Base of a small motorized rotary stage for dry labs; 600 a year. Datum: table axis at the mounting face, X to the motor, Z up.

- Table bearings: 32 mm outer rings, Z 6 to 22, entered from below and clamped by an M36 × 0.5 ring. Parts up to 37 mm across turn above Z 23.6.
- Drive screw: along X at Y −35, Z 14.3. Its bearing block has an 18 mm spigot entering at X 30, and four M2.5 screws at ±7.5 (Y) and ±10.5 (Z) from that axis.
- Slide rail: 31 × 3 mm, its back at Y −46.5, centred at Z 17; five M1.6 screws from outside, 5 mm pitch. Its blocks run from Y −45.5, Z 13 to 21.
- The slide sweeps Y −43.5 to −23.5, Z 7.8 to 26.7; above Z 20 a roller reaches Y −20.3. It must stop at X −16.5, hitting with 600 N.
- M4 mounting on a 50 mm square, reached past a 60 mm table.
- Sensors: two M2.5 at X 30, Y ±11.5, Z 16.
- Screw heads under the table sweep down to Z 26.2 beyond X 20.
- Covers: below, a 51.6 mm disc against Z 2.3, with three M2 on a 47 mm circle; on top, a sheet over the slide, with two M2 at X ±17.5, Y −46.5.
- Left side, X −30: the two M2 screws of the slide's ball nut go in at Y −38.5 and −31.5, Z 18.3, heads 3.8 mm; the roller is greased at Y −33.5, Z 24; two M4 at Y ±15, Z 14.

Table bearings, screw and rail must stay true to each other, so one block carries all three: 6061-T6, milled to 60 × 79 × 28 mm and anodised with bores masked. At 600 a year a casting would still need every seat machined.

The 32 mm bearing seat and M36 thread are cut from below, up to a 1.2 mm shoulder. The slide's pocket is 33 mm wide, so its left wall is the stop at X −16.5, with 13.5 mm of metal behind it. A 0.5 mm ledge sets the rail's height. The pocket's front corners are relieved by 0.5 mm, because the cutter's radius would otherwise hold the rail's ends off the wall. That wall is 2.5 mm thick, leaving 0.9 mm under the sunk M1.6 heads.

Only three mounting holes are used: the fourth would break into the spigot's bore. Beyond X 20 the top under the table steps down to Z 25, 1.2 mm below the moving screw heads.

The part in build123d (millimetres):

```python
"""Body."""

import math
from build123d import *

PITCH = {1.6: 0.35, 2: 0.4, 2.5: 0.45, 3: 0.5, 4: 0.7}
CLEAR = {1.6: 1.8, 2: 2.2, 2.5: 2.9}
FINE_PITCH = 0.5
EDGE = 0.3
LEAD_IN = 0.5
RING_NOSE = 1
RING_SPARE = 0.4
TAP_SHORT = RING_NOSE - RING_SPARE  # from the bearing's face to the end of the thread
DRILL_ANGLE = 140
DRIVE_Y, DRIVE_Z = -35, 14.3  # axis of motor and ball screw; the motor hangs clear of the mounting face
BODY_W, BODY_H, BODY_FRONT, BODY_REAR, BODY_CORNER = 60, 28, -49, 30, 0.5
SIDE = BODY_W / 2
BOLT_SQUARE, BOLT_D, BOLT_HEAD_D, BOLT_SEAT_Z = 50, 4.5, 8, 20.5  # M4 bolts on the 50 mm grid of 60 mm stages
BOLTS = [(sx * BOLT_SQUARE / 2, sy * BOLT_SQUARE / 2) for sx, sy in ((-1, -1), (-1, 1), (1, 1))]
STEP_X, STEP_Y, STEP_Z, STEP_R, STEP_CORNER = 20, -23.5, 25, 4, 1.3  # room for the screw heads under the table
POCKET_W, POCKET_FRONT, POCKET_REAR, POCKET_FLOOR, POCKET_R = 33, -46.5, -19.8, 11.5, 2.2
WELL_FRONT, WELL_REAR, WELL_FLOOR, WELL_R = -44, -22.5, 7, 3.5  # room for the carriage and the ball nut
LEDGE = 0.5  # shoulder under the rail
CORNER_RELIEF_X, CORNER_RELIEF_DEPTH = 14, 0.5  # the pocket's front corners are relieved, so that the rail lies flat on the wall
CORNER_RELIEFS = [(x, POCKET_FRONT - CORNER_RELIEF_DEPTH + POCKET_R) for x in (-CORNER_RELIEF_X, CORNER_RELIEF_X)]
SIDE_TAP_Y, SIDE_TAP_Z, SIDE_TAP_DEPTH = 15, 14, 6  # two M4 in the left wall
ACCESS_D, GREASE_AT = 4.2, (1.5, 9.7)  # in the left wall: two key holes for the nut's screws, and one to grease the roller under the table
SHORT_TAP, MID_TAP, LONG_TAP = 4.5, 5.5, 6.5  # thread depths
MAIN_OD = 32
MAIN_W = 7
MAIN_Z = 6
MAIN_GAP = 2
MAIN_TOP = MAIN_Z + 2 * MAIN_W + MAIN_GAP
OUTER_LAND = 29
SHOULDER_T, HUB_ROOM_D = 1.2, 38
RETAINER_THREAD = 36
RETAINER_RUN_OUT = 1.4
LID_PCD = 47
LID_ROOM_D = 52
LID_ROOM_DEPTH = 2.3
RAIL_Z, RAIL_PITCH, RAIL_SCREWS, RAIL_HEAD_D, RAIL_HEAD_DEPTH = 17, 5, 5, 3.2, 1.6
RAIL_W = 3
RAIL_XS = [(k - (RAIL_SCREWS - 1) / 2) * RAIL_PITCH for k in range(RAIL_SCREWS)]
NUT_SCREWS = [(-3.5, 4), (3.5, 4)]
SPIGOT_D = 18
BLOCK_SCREWS = [(u, v) for u in (-7.5, 7.5) for v in (-10.5, 10.5)]
COVER_SCREWS = [(-17.5, -46.5), (17.5, -46.5)]
SENSOR_SCREW_Y, SENSOR_SCREW_Z = 11.5, 16
DOWN = (Align.CENTER, Align.CENTER, Align.MAX)
FLIP = Rot(180, 0, 0)


def ring_of(pcd, count, start=0):
    """Places on a bolt circle."""
    return [(pcd / 2 * math.cos(a), pcd / 2 * math.sin(a)) for a in (math.radians(start + 360 * k / count) for k in range(count))]


LID_SCREWS = ring_of(LID_PCD, 3, 90)
SENSOR_SCREWS = [(-SENSOR_SCREW_Y, 0), (SENSOR_SCREW_Y, 0)]


def bore(d, depth, lead=0):
    Cylinder(d / 2, depth, align=DOWN, mode=Mode.SUBTRACT)
    if lead:
        Cone(d / 2, d / 2 + lead, lead, align=DOWN, mode=Mode.SUBTRACT)


def drill_point(d):
    return d / 2 / math.tan(math.radians(DRILL_ANGLE / 2))


def drilled(d, depth):
    bore(d, depth)
    with Locations((0, 0, -depth)):
        Cone(0, d / 2, drill_point(d), align=DOWN, mode=Mode.SUBTRACT)


def core_depth(size, depth):
    return depth + 2 * PITCH[size]


def tapped(size, depth):
    drilled(size - PITCH[size], core_depth(size, depth))
    bore(size, depth)


def ring_seat(thread, run_out, to_bearing, outside, stack):
    """Thread, run-out and bearing bore for a pair of bearings under a threaded ring."""
    core = to_bearing - TAP_SHORT + run_out
    bore(thread, core - run_out)
    bore(thread - FINE_PITCH, core)
    with Locations((0, 0, -core)):
        bore(outside, to_bearing + stack - core, EDGE)


def on(z, points, flip=False):
    """Locations in a face at height z; flipped for the face that looks down."""
    return Locations(*[Pos(x, y, z) * (FLIP if flip else Location()) for x, y in points])


def facing(way, points):
    """Locations at 3D points in a face that looks along way."""
    return Locations(*[Plane(p, z_dir=way).location for p in points])


def ends(part, axis=Axis.Z):
    """The outer edges of the two end faces."""
    faces = part.faces().filter_by(axis).sort_by(axis)
    return faces[0].outer_wire().edges() + faces[-1].outer_wire().edges()


with BuildPart() as body:
    with BuildSketch() as plan:
        with Locations((0, (BODY_FRONT + BODY_REAR) / 2)):
            Rectangle(BODY_W, BODY_REAR - BODY_FRONT)
        chamfer(plan.vertices(), BODY_CORNER)
    extrude(amount=BODY_H)
    chamfer(ends(body), EDGE)
    with BuildSketch(Plane.XY.offset(STEP_Z)):
        with Locations((STEP_X, STEP_Y)):
            RectangleRounded(BODY_W, 2 * BODY_W, STEP_R, align=Align.MIN)
        with Locations((STEP_X, BODY_REAR)):
            RegularPolygon(STEP_CORNER, 4)
    extrude(amount=BODY_H, mode=Mode.SUBTRACT)
    # drive pocket, with the rail's ledge along its front wall; its left wall is a hard stop
    for front, rear, floor, radius in (
            (POCKET_FRONT, POCKET_REAR, RAIL_Z - RAIL_W / 2, POCKET_R), (POCKET_FRONT + LEDGE, POCKET_REAR, POCKET_FLOOR, POCKET_R), (WELL_FRONT, WELL_REAR, WELL_FLOOR, WELL_R)):
        with BuildSketch(Plane.XY.offset(floor)):
            with Locations((0, (front + rear) / 2)):
                RectangleRounded(POCKET_W, rear - front, radius)
        extrude(amount=BODY_H, mode=Mode.SUBTRACT)
    with on(BODY_H, CORNER_RELIEFS):
        bore(2 * POCKET_R, BODY_H - POCKET_FLOOR)
    # bearing bore, entered from below
    with on(0, [(0, 0)], flip=True):
        bore(LID_ROOM_D, LID_ROOM_DEPTH, EDGE)
        bore(OUTER_LAND, BODY_H)
    with on(LID_ROOM_DEPTH, [(0, 0)], flip=True):
        ring_seat(RETAINER_THREAD, RETAINER_RUN_OUT, MAIN_Z - LID_ROOM_DEPTH, MAIN_OD, MAIN_TOP - MAIN_Z)
    with on(LID_ROOM_DEPTH, LID_SCREWS, flip=True):
        tapped(2, SHORT_TAP)
    # top
    with on(BODY_H, [(0, 0)]):
        bore(HUB_ROOM_D, BODY_H - MAIN_TOP - SHOULDER_T)
    with on(BODY_H, BOLTS):
        CounterBoreHole(BOLT_D / 2, BOLT_HEAD_D / 2, BODY_H - BOLT_SEAT_Z)
    with on(BODY_H, COVER_SCREWS):
        tapped(2, SHORT_TAP)
    # motor side
    with facing((1, 0, 0), [(SIDE, DRIVE_Y, DRIVE_Z)]):
        bore(SPIGOT_D, SIDE - POCKET_W / 2 + LEAD_IN, LEAD_IN)
    with facing((1, 0, 0), [(SIDE, DRIVE_Y + u, DRIVE_Z + v) for u, v in BLOCK_SCREWS]):
        tapped(2.5, MID_TAP)
    with facing((1, 0, 0), [(SIDE, y, SENSOR_SCREW_Z) for y, _ in SENSOR_SCREWS]):
        tapped(2.5, LONG_TAP)
    # left wall
    with facing((-1, 0, 0), [(-SIDE, DRIVE_Y + u, DRIVE_Z + v) for u, v in (*NUT_SCREWS, GREASE_AT)]):
        bore(ACCESS_D, SIDE - POCKET_W / 2 + 1)
    with facing((-1, 0, 0), [(-SIDE, y, SIDE_TAP_Z) for y in (-SIDE_TAP_Y, SIDE_TAP_Y)]):
        tapped(4, SIDE_TAP_DEPTH)
        bore(4, EDGE, EDGE)
    # front wall
    with facing((0, -1, 0), [(x, BODY_FRONT, RAIL_Z) for x in RAIL_XS]):
        bore(CLEAR[1.6], POCKET_FRONT - BODY_FRONT + 1)
        bore(RAIL_HEAD_D, RAIL_HEAD_DEPTH)

result = body.part
```
